- 500,000 a year, ten to a greenhouse light. Each holds the light's cover up against a foam seal and is worked by one finger, with 45 N at most.
- Datum: the hinge axis; X outboard, Z up, in mm.
- Hinge: two ribs, at the axis 30.9 apart inside and 1.7 thick, with round seats 4.2 across, open upward. A keeper 1.4 thick stands outside each; its lip, 0.55 deep, overhangs the end of the pin, which snaps in past it.
- Body's rim: outer face at X 8.4, from Z -11.5 to -25.
- Cover's bead: lowest corner at X 8.3, Z -28, rounded 0.7. Its underside rises inboard at 7°. The cover can rise 0.5.
- Cover's wall behind: X -2.3, in a pocket 36 long.
- The cover may hang 3.7 low when the clip first takes hold.
- Lasting pull: up to 40 N down. Air near saturation, sun, 0 to 40 °C.
- Opened, it must fold back about 180° over the body.
- Shut, nothing beyond X 22.

A pull that lasts for years in wet air rules out polyamide, which softens and creeps. I take UV-stabilised polycarbonate, moulded in one piece with its 4 mm pins.

The line runs from the pins out to a knee, down past the rim with 0.1 mm of gap, and in under the bead. It is 30 mm wide and 2.8 mm thick. The pull passes about 6.5 mm inside the knee, so 40 x 6.5 / 39 mm³ gives 6.7 MPa of bending. The knee's curve raises that by 13 % on the inner face, and the direct pull adds 40 / 84 mm² = 0.5 MPa, which makes about 8 MPa, still low enough to last. The knee has a 6.5 mm inner radius.

The hook's face is undercut by 7° and its nose has a radius of 2.4 mm. To let go, the nose must pass about 0.5 mm over centre, roughly 4° out, which the cover's rise and a little spring in the clip allow. The seal's push therefore keeps the clip shut.

Two ribs run inward and down from the nose at 30°, 8 mm long, and draw up a cover that hangs low. The tab flares out by 30° for the finger. The clip leans in the mould so that the undercut draws without a slide.

CAD program (CadQuery, mm):

```python
"""Clip. Its origin is the pivot, but X and Z in the constants and in catch_z count from the light's middle and from the underside of the body's rim. The hook lies outboard of the pivot and is undercut, so the gasket's push keeps it shut."""

import math
import cadquery as cq

DRAFT = 1
WIDTH = 132
CLIP_W = 30
CLIP_T = 2.8
PIVOT_X, PIVOT_Z = 57.6, 25
PIN_D, PIN_L = 4, 3.6
KNEE_Z, KNEE_R, HEEL_R, NOSE_R = 15, 6.5, 0.5, 2.4  # radii of the face toward the light
TAB_Z, TAB_T, TAB_FLARE = -9.5, 2, 30
LAND_X = 64.2  # the hook's land runs in to here; its nose passes 0.55 over centre, 4 degrees out, at about 30 N on the tab
RAMP_ANGLE, RAMP_L, RAMP_TIP, RAMP_T, RAMP_PITCH = 30, 8, 0.6, 1.4, 20  # two ribs behind the tab draw the diffuser in from 3.7 below its seat, where it first meets the foam
CLIP_GAP = 0.1
FLANGE_T = 1.8
RIM_GAP = 0.5  # the diffuser can rise so far into the foam as a hook passes over centre; then its flange stops on the rim
FLANGE_Z = -RIM_GAP - FLANGE_T
CATCH_H = 0.7
CATCH_ANGLE = 7


def tan(degrees):
    return math.tan(math.radians(degrees))


def catch_z(x):
    """The height of the face in which catch and hook meet; it rises toward the bowl."""
    return FLANGE_Z - CATCH_H + (WIDTH / 2 - x) * tan(CATCH_ANGLE)


def way(degrees):
    return cq.Vector(math.cos(math.radians(degrees)), math.sin(math.radians(degrees)))


def nose_centre():
    """The middle of the round by which a hook rides over its bead, from the pivot."""
    return cq.Vector(LAND_X - PIVOT_X, catch_z(LAND_X) - PIVOT_Z) - way(90 - CATCH_ANGLE) * NOSE_R


def meet(a, b):
    """The point in which two lines cross, each given by a point and a direction."""
    (p, along), (q, across) = a, b
    return p + along * ((q - p).cross(across).z / along.cross(across).z)


def clip_line(depth):
    """A clip's line from its pivot by knee, heel and nose to the tip of its tab, and its radii; depth is 0 on the face toward the light and 1 on the outer face."""
    knee, tab = cq.Vector(WIDTH / 2 + CLIP_GAP + CLIP_T / 2 - PIVOT_X, KNEE_Z - PIVOT_Z), way(TAB_FLARE - 90)
    flare = nose_centre() - way(TAB_FLARE) * (NOSE_R - TAB_T / 2)
    tip = flare + tab * ((TAB_Z - PIVOT_Z - flare.y) / tab.y)
    leaves = [
        (cq.Vector(0, 0), knee.normalized(), CLIP_T),
        (knee, way(-90), CLIP_T),
        (nose_centre() + way(90 - CATCH_ANGLE) * (NOSE_R - CLIP_T / 2), way(180 - CATCH_ANGLE), CLIP_T),
        (tip, tab, TAB_T),
    ]
    lines = [(through + cq.Vector(-along.y, along.x) * ((depth - 0.5) * thickness), along) for through, along, thickness in leaves]
    points = [lines[0][0], *(meet(a, b) for a, b in zip(lines, lines[1:])), lines[-1][0]]
    return points, [KNEE_R + depth * CLIP_T, HEEL_R + depth * CLIP_T, NOSE_R - depth * TAB_T]


def rounded_line(sketch, points, radii):
    """Draws on from the first point to the last, with a round at each corner between."""
    for before, corner, after, radius in zip(points, points[1:], points[2:], radii):
        back, on = (before - corner).normalized(), (after - corner).normalized()
        reach = radius / math.tan(back.getAngle(on) / 2)
        start, end = corner + back * reach, corner + on * reach
        sketch = sketch.lineTo(start.x, start.y).tangentArcPoint((end.x, end.y), relative=False)
    return sketch.lineTo(points[-1].x, points[-1].y)


def clip_ramps():
    """Two ribs that run on from the nose, down and inward."""
    start = nose_centre() + way(90 + RAMP_ANGLE) * (NOSE_R - 0.01)
    end = start - way(RAMP_ANGLE) * RAMP_L
    tip = clip_line(0.5)[0][-1]
    points = [start, end, end - cq.Vector(0, RAMP_TIP), tip - cq.Vector(0, TAB_T / 4), nose_centre() - way(TAB_FLARE) * (NOSE_R - TAB_T / 2)]
    ribs = (
        cq.Workplane("YZ", origin=(end.x, 0, 0))
        .rarray(RAMP_PITCH, 1, 2, 1)
        .rect(RAMP_T, 4 * PIVOT_Z)
        .extrude(12, taper=-DRAFT)
    )
    return (
        cq.Workplane("XZ")
        .polyline([(p.x, p.y) for p in points])
        .close()
        .extrude(CLIP_W / 2, both=True)
        .intersect(ribs)
    )


(inner, inner_radii), (outer, outer_radii) = clip_line(0), clip_line(1)
profile = rounded_line(cq.Workplane("XZ").moveTo(inner[0].x, inner[0].y), inner, inner_radii)
profile = profile.tangentArcPoint((outer[-1].x, outer[-1].y), relative=False)
profile = rounded_line(profile, outer[::-1], outer_radii[::-1]).close()

pin = cq.Workplane("XZ").circle(PIN_D / 2).extrude(CLIP_W / 2 + PIN_L, both=True)
clip = (
    profile.extrude(CLIP_W / 2, both=True)
    .union(pin)
    .faces("<Y or >Y")
    .edges()
    .chamfer(0.3)
    .union(clip_ramps())
)

result = clip
```
